The sensors at the back of a motor sit in a round room, open to the rear. It needs a lid that a workshop can take off and refit.

- The housing offers a recess 177 mm across and 1 mm deep.
- In its floor lies an O-ring of 2 mm cord, 150 mm inside, in a groove 1.5 mm deep. The lid must press it flat to the floor all round.
- Six M4 threads stand on a 164 mm circle, evenly spaced, the first at 41°.
- The shaft's tail turns 2 mm inward of the recess's floor, so nothing on the lid may enter the room by more than 1 mm.
- No screw head may stand proud, since the motor is set down on this end.
- The motor runs from a 310 V bus, so the lid must be earthed. The recess's floor is bare metal for this.
- IP54, about 90 °C, 400 a year.

A flat disc does the whole job, because the groove is in the housing. It is 176 mm across, which leaves 0.5 mm all round in the recess, and its inner face is plain, so nothing enters the room.

The outer face must be flush, so the screws are countersunk. A 9 mm sink over a 4.5 mm hole goes 2.25 mm deep. In 4 mm of sheet, 1.75 mm of straight hole is left under it. The thickness also stiffens the lid between screws 82 mm apart, where the O-ring pushes back.

The screws lie outside the O-ring, so their holes need no seals. Aluminium 5052-H32 is light and resists damp. At 400 a year the disc is laser-cut, countersunk in a jig, tumbled and painted on its outer face and rim. The inner face is masked and stays bare, because the lid is earthed where it lies on the recess's floor.

CAD program (FreeCAD, mm):

```python
"""Rear cover: outer face at z = 0, inner face (on the recess's floor) at z = 4, +z into the motor."""

import math
import FreeCAD as App
import Part
from FreeCAD import Vector

CLEAR = {3: 3.4, 4: 4.5}  # clearance holes by screw size
COVER_D = 176
COVER_T = 4
COVER_SCREW_R = 82
COVER_SCREWS = 6
COVER_SINK_D = 9
COVER_SINK_ANGLE = 90
COVER_SCREW_ANGLE = 41


def polar(r, angle):
    return r * math.cos(math.radians(angle)), r * math.sin(math.radians(angle))


COVER_SPOTS = [polar(COVER_SCREW_R, COVER_SCREW_ANGLE + 360 / COVER_SCREWS * k) for k in range(COVER_SCREWS)]

cover = Part.makeCylinder(COVER_D / 2, COVER_T)
sink_depth = (COVER_SINK_D - CLEAR[4]) / 2 / math.tan(math.radians(COVER_SINK_ANGLE / 2))
for x, y in COVER_SPOTS:
    spot = Vector(x, y, 0)
    cover = cover.cut(Part.makeCylinder(CLEAR[4] / 2, COVER_T, spot))
    cover = cover.cut(Part.makeCone(COVER_SINK_D / 2, CLEAR[4] / 2, sink_depth, spot))

result = cover
Part.show(result)
```
